Please design the last gear of a small wheel drive. It sits on the wheel's axle and turns at 87 rpm. At the motor's current limit it must pass 0.58 N m to the axle.

All heights are from the motor's mounting face. The driving pinion is acetal, module 0.8, 13 teeth, 20°, profile shift +0.35, and spans 12.2 to 17.25 mm. Its axis is 19.6 mm from ours, and the stage must reduce 36:13.

The axle offers a knurled seat, 4.06 mm across, from 12.6 to 17.0 mm. A bearing boss ends at 12.3 and the cover begins at 17.4. The case leaves a radius of 15.7 mm.

The case is closed and greased. We need 100,000 a year.

The centre distance equals 0.8 × (13 + 36) / 2 = 19.6 mm. The pinion's shift of +0.35 therefore has to be cancelled by −0.35 on this gear.

The face is 4.4 mm, as long as the axle's seat. It leaves 0.3 mm to the boss and 0.4 mm to the cover. At 0.58 N m the teeth carry 580 / 14.4 = 40 N. With a form factor of 0.35 that is 40 / (4.4 × 0.8 × 0.35) = 33 MPa, reached only near a stall.

I take injection-moulded PA6. It is tough in a stall and is a different plastic from the acetal pinion, which helps wear.

The 4.0 mm bore presses onto the knurl with 0.06 mm of interference, and a chamfer leads it on. A ring-shaped recess 2.2 mm deep in one face leaves hub, web and rim 2.2 to 2.6 mm thick, so the gear shrinks evenly and stays round.

CAD program (CadQuery, mm):

```python
"""Wheel output gear; z = 0 is its face toward the bearing boss, 12.6 mm from the motor's mounting face, and z runs toward the cover."""

from math import acos, cos, degrees, pi, radians, sin, tan
import cadquery as cq


def polar(centre, radius, angle):
    return (centre[0] + radius * cos(radians(angle)), centre[1] + radius * sin(radians(angle)))


ORIGIN = (0, 0)
WHEEL_TEETH = 36
SHIFT = 0.35
COARSE = 0.8
CASE_DEPTH = 17.4
GEAR_Z = 2.4
GEAR_STEP = 3.4
LAYERS = [GEAR_Z + k * GEAR_STEP for k in range(4)]
AXLE_SEAT_D = 4


def teeth(module, count, shift=0):
    """Involute outline, 20 degrees, with a tooth on +x; a pair has 0.18 module of backlash."""
    pitch, pressure = module * count / 2, radians(20)
    base, root, tip = pitch * cos(pressure), pitch + module * (shift - 1.25), pitch + module * (shift + 1)
    involute = lambda r: tan(acos(base / r)) - acos(base / r)
    half = lambda r: degrees((pi / 2 + 2 * shift * tan(pressure) - 0.09) / count + involute(pitch) - involute(max(r, base)))
    radii = [root, base, 0.65 * base + 0.35 * tip, tip]
    flank = lambda k, hand: [polar(ORIGIN, r, 360 * k / count + hand * half(r)) for r in radii]
    outline = cq.Workplane("XY").moveTo(*flank(0, -1)[1])
    for k in range(count):
        up, down, following = flank(k, -1), flank(k, 1), flank(k + 1, -1)
        outline = (
            outline.threePointArc(up[2], up[3])
            .lineTo(*down[3])
            .threePointArc(down[2], down[1])
            .lineTo(*down[0])
            .lineTo(*following[0])
            .lineTo(*following[1])
        )
    return outline.close()


face = CASE_DEPTH - 0.4 - LAYERS[3]
lean = face / 2 * tan(radians(2))

pocket = (
    cq.Workplane("XZ")
    .polyline([(4.6, face), (10.6, face), (10.6 - lean, face / 2), (4.6 + lean, face / 2)])
    .close()
    .revolve(360, (0, 0), (0, 1))
)

gear = (
    teeth(COARSE, WHEEL_TEETH, -SHIFT)
    .extrude(face)
    .cut(pocket)
    .cut(cq.Workplane("XY").circle(AXLE_SEAT_D / 2).extrude(face))
    .faces("<Z")
    .edges(cq.selectors.NearestToPointSelector((0, 0, 0)))
    .chamfer(0.3)
)

result = gear
```
